Datum: tub's front wall, middle plane and upper edge; x forward, y left, z up; mm.
- Closes a robot's dust and water drawer for good, watertight between its rooms.
- Tub, of copolyester: half width 116, rear arc of radius 174.3 about x 92.5, walls 2. Partitions: x −42.5 up to y 86, then x −23.5; and y 61 ahead of them. From the upper edge of all these walls rises a tongue 0.9 wide, 0.8 high once the sharp ridge on it has melted in the weld.
- The robot's cover passes at z 17.4.
- Dust room, right of y 61: filters at y −110 to −40, x −25 to −2, top z 10, lift out upward. Loose lid 37.7 x 175.2 x 1.6, its seal made for a 35.5 x 173 opening.
- Water plug at x −56.5, y 52: grips a 2 thick plate round a 14 hole, head 2 high.
- Latch block 27.4 wide, x −73.5 to −59.8, pressed down 2.6 on a 9 long spring by a finger shelf that reaches back to x −80.9; held by a 2.2 screw.
- Suction 4,000 Pa.
- 60,000 yearly.

The user should see dust and water, so the top is smoked copolyester, which also welds ultrasonically. Its lower edge is stepped 0.8 mm along the outer wall and both partitions without a break. One weld then seals every room.

The hatch spans nearly the whole dust room, 35.5 x 173 mm, so the filters lift straight out. At 4,000 Pa the air presses the lid down with 0.0355 × 0.173 × 4,000 = 25 N. A ledge 1.3 mm wide carries it, and a collar reaching down to z 10 gives the seal a smooth wall. The collar's rear run is 2.5 mm thick, because the lid's seat leaves it hanging from the top by a neck. With a run of 1.5 mm that neck would be only 0.44 mm: it would bear the 25 N, but fill poorly in the mould and be the first place to crack when the lid is pushed in. The thicker run makes it 1.25 mm, and still leaves room for 1.4 mm of the mould's steel between the run and the tank's partition.

The water hole lies in a recess 2 mm deep, so the plug's head ends flush under the robot's cover. The recess runs on past the plug, for a fingertip.

The latch drops into a pocket that is closed toward the tank. A post 10.8 mm high inside it takes the spring and the screw.

Injection moulding forms the rooms from below, and hatch and latch pocket from above. The top itself is 2 mm thick and stays 0.4 mm below the cover.

The part in CadQuery (millimetres):

```python
"""Bin top. The origin lies 92.5 ahead of the brief's datum and 56 below it."""

import cadquery as cq
from math import acos, cos, degrees, radians, sin, tan

WALL = 2
DRAFT = 0.6
SMALL = dict(boss=4.8, pilot=1.75, depth=7)  # for tapping screws of 2.2
COVE = WALL / 2
BIN_X = -92.5
BIN_HALF = 116
BIN_R = 174.3
BIN_SEAM = 56
BIN_TOP = 73
TANK_X, PUMP_Y, FILTER_Y, FILTER_TOP, FILL_AT = -135, 61, (-110, -40), 66, (-149, 52)
TANK_NOOK = (-116, 86)  # the tank reaches forward to this corner of the pump's bay, and holds 250 ml
WELD_STEP = (0.9, 0.8)
LATCH_X = -160
LATCH_HALF = 14
LATCH_FLOOR = BIN_SEAM + WALL


def polar(r, angle, centre=(0, 0)):
    return centre[0] + r * cos(radians(angle)), centre[1] + r * sin(radians(angle))


def block(x0, x1, y0, y1, a, b, draft=DRAFT):
    """A rectangular block from height a to b, that narrows towards b."""
    centre = ((x0 + x1) / 2, (y0 + y1) / 2, a)
    return cq.Workplane("XY", origin=centre).rect(x1 - x0, y1 - y0).extrude(b - a, taper=draft)


def disc(at, d, a, b, draft=DRAFT):
    return cq.Workplane("XY", origin=(at[0], at[1], a)).circle(d / 2).extrude(b - a, taper=draft)


def bin_plan(a, b, inset=0, draft=DRAFT):
    return disc((0, 0), 2 * (BIN_R - inset), a, b, draft).intersect(
        block(-200, BIN_X - inset, inset - BIN_HALF, BIN_HALF - inset, a, b, draft)
    )


def tank_faces(grow=0):
    """The tank's partition, so far in from its wet face: x of the long run, y of the short run, and x of the nook's front."""
    return TANK_X - 1 + grow, TANK_NOOK[1] + 1 - grow, TANK_NOOK[0] - 1 + grow


def tank_plan(a, b, grow=0, draft=DRAFT):
    back, side, front = tank_faces(grow)
    return block(-200, back, -200, 200, a, b, draft).union(block(-200, front, side, 200, a, b, draft))


def bin_rooms(a, b):
    # dust chamber, pump bay and water tank
    inside = bin_plan(a, b, WALL)
    back, side, front = tank_faces(WALL)
    dust = block(back, 0, -200, PUMP_Y - 1, a, b)
    pump = block(back, 0, PUMP_Y + 1, side, a, b).union(block(front, 0, PUMP_Y + 1, 200, a, b))
    return [inside.intersect(room) for room in (dust, pump, tank_plan(a, b))]


def hatch(a, b, inset=0, draft=DRAFT, reach=0):
    """The filter's hatch; reach carries it on to the front."""
    x0, x1 = TANK_X + 5 + inset, BIN_X - WALL - inset + reach
    y0, y1 = -BIN_HALF + WALL + 1 + inset, PUMP_Y - 1 - inset
    plan = cq.Sketch().rect(x1 - x0, y1 - y0).vertices().fillet(max(4.4 - inset, 1)).reset()
    centre = ((x0 + x1) / 2, (y0 + y1) / 2, a)
    return cq.Workplane("XY", origin=centre).placeSketch(plan).extrude(b - a, taper=draft)


def weld_step(a, b, play=0):
    """One half of the outer wall and of both partitions, unbroken round each room."""
    width = WELD_STEP[0] + play
    partitions = (
        tank_plan(a, b, width, 0)
        .cut(tank_plan(a, b, -play, 0))
        .union(block(TANK_X - 1, 0, PUMP_Y - 1 - play, PUMP_Y - 1 + width, a, b, 0))
    )
    return bin_plan(a, b, WALL - width, 0).cut(bin_plan(a, b, WALL + play, 0).cut(partitions))


def latch_pocket(a, b, grow=0):
    return block(-190, LATCH_X + 8 + grow, -LATCH_HALF - grow, LATCH_HALF + grow, a, b)


def fill_recess(a, b, grow=0):
    """Takes the plug, its tab and a fingertip."""
    ra, rb, tab = 10.5 + grow, 5.5 + grow, (FILL_AT[0], FILL_AT[1] - 18)
    lean = degrees(acos((ra - rb) / 18))
    return (
        cq.Workplane("XY", origin=(0, 0, a))
        .moveTo(*polar(ra, -90 + lean, FILL_AT))
        .threePointArc(polar(ra, 90, FILL_AT), polar(ra, -90 - lean, FILL_AT))
        .lineTo(*polar(rb, -90 - lean, tab))
        .threePointArc(polar(rb, -90, tab), polar(rb, -90 + lean, tab))
        .close()
        .extrude(b - a)
    )


def cove_room(room, cove):
    """Rounds the upright edges, then those of the ceiling."""
    return (
        room.edges()
        .filter(lambda edge: edge.Center().z > BIN_SEAM + 1)
        .sort(lambda edge: edge.Center().z)
        .fillet(cove)
    )


def bin_top_rooms(cove):
    dust, pump, tank = [cove_room(room, cove) for room in bin_rooms(BIN_SEAM, BIN_TOP - WALL)]
    flare = (BIN_TOP - BIN_SEAM) * tan(radians(DRAFT))
    tank = tank.cut(latch_pocket(BIN_TOP, BIN_SEAM, WALL + flare)).cut(fill_recess(BIN_TOP, BIN_TOP - 4, WALL))
    return [dust, pump, tank]


top = bin_plan(BIN_SEAM, BIN_TOP).faces(">Z").edges("<Y or >Y").fillet(WALL)
for room in bin_top_rooms(COVE):
    top = top.cut(room)
top = top.cut(weld_step(BIN_SEAM, BIN_SEAM + WELD_STEP[1], 0.1))

# a groove passes the vestige of the latch's gate
groove = (
    cq.Workplane("XY", origin=(LATCH_X + 7.6, 0, BIN_TOP))
    .slot2D(6, 2, 90)
    .extrude(LATCH_FLOOR - BIN_TOP, taper=DRAFT)
)
top = top.cut(latch_pocket(BIN_TOP, LATCH_FLOOR, 0.15).union(groove))

collar = (
    hatch(BIN_TOP - 1, FILTER_TOP, -1.5)
    # its right end runs solid into the walls
    .union(block(TANK_X, BIN_X, -BIN_HALF, FILTER_Y[0] + 1, BIN_TOP - 1, FILTER_TOP))
    # its rear run is thicker, for a stout neck beside the lid's seat
    .union(block(TANK_X + 2.5, TANK_X + 10, FILTER_Y[0], PUMP_Y, BIN_TOP - 1, FILTER_TOP))
    .intersect(bin_plan(BIN_TOP - 1, FILTER_TOP, 1))
)
top = (
    top.union(collar)
    .cut(hatch(BIN_TOP, BIN_TOP - WALL + 0.4, -1.3, draft=0, reach=6))
    .cut(hatch(BIN_TOP, FILTER_TOP - 1, draft=0.5))
)

top = (
    top.cut(fill_recess(BIN_TOP, BIN_TOP - WALL))
    .copyWorkplane(cq.Workplane("XY", origin=(0, 0, BIN_TOP - WALL)))
    .pushPoints([FILL_AT])
    .cskHole(14, 14 + 2 * 0.4, 90, depth=WALL)
)

# a screw boss that stands on the latch's floor, cored from the other side
boss_height = 10.8
boss_top = LATCH_FLOOR + boss_height
wide = SMALL["boss"] + 2 * boss_height * tan(radians(DRAFT))
top = (
    top.union(disc((LATCH_X, 0), wide, LATCH_FLOOR, boss_top))
    .copyWorkplane(cq.Workplane("XY", origin=(0, 0, boss_top)))
    .pushPoints([(LATCH_X, 0)])
    .cskHole(SMALL["pilot"], SMALL["pilot"] + 2 * 0.3, 90, depth=SMALL["depth"])
    .cut(disc((LATCH_X, 0), wide - 2.6, LATCH_FLOOR - WALL - 1, boss_top - SMALL["depth"] - 1.6))
)

result = top
```
